A friction drive under an overhead rail has its wheel between two upright steel cheeks, 8 mm thick. At one end a bar already ties them together. This part ties them at the other end, so that the wheel's axle stays square although a 6.4 kg motor and gearbox overhang one cheek.

- The cheeks' inner faces are 72 mm apart.
- Each cheek has a 9 mm hole on the part's axis, for an M8 × 20 screw from outside.
- A fixed 15 mm blade passes between the cheeks, its lower edge 17 mm above that axis. The cheeks swing about a degree against it.
- The overhang puts about 9 N m on the cheek, plus shocks from travel.
- Dry indoor hall, some dust.
- 60 pieces a year.

What counts here is length and square ends: the part sets the distance between the cheeks. A lathe gives both, so it is a plain round bar of free-cutting steel, turned to 72 mm and zinc plated.

The diameter is 20 mm. That leaves 7 mm under the blade, ample for a degree of swing, and a broad ring of contact round each 9 mm hole. With 0.5 mm chamfers the ring is about 220 mm², so an M8 tightened to 15 kN presses it with under 70 MPa.

Each end has an M8 thread 16 deep. The screw enters 12 mm, one and a half diameters, and cannot reach the bottom. Both ends are alike, so it can't be fitted the wrong way round.

The part in CadQuery (millimetres):

```python
"""Cheek stay."""

import cadquery as cq

PITCH = {3: 0.5, 4: 0.7, 5: 0.8, 6: 1, 8: 1.25, 10: 1.5, 12: 1.75, 16: 2}
BLADE_T = 15
SPACER_L = 28.5
CHEEK_IN = BLADE_T / 2 + SPACER_L
STAY_D = 20


def blind_tap(body, face, m, depth):
    """Threads, with the tap drill three pitches deeper."""
    pitch = PITCH[m]
    body = body.faces(face).workplane().hole(m, depth)
    return body.faces(face).workplane().hole(round(m - pitch + 0.01, 1), depth + 3 * pitch)


part = (
    cq.Workplane("XY")
    .circle(STAY_D / 2)
    .extrude(2 * CHEEK_IN)
    .edges("%CIRCLE")
    .chamfer(0.5)
)
part = blind_tap(part, "<Z", 8, 16)
part = blind_tap(part, ">Z", 8, 16)

result = part
```
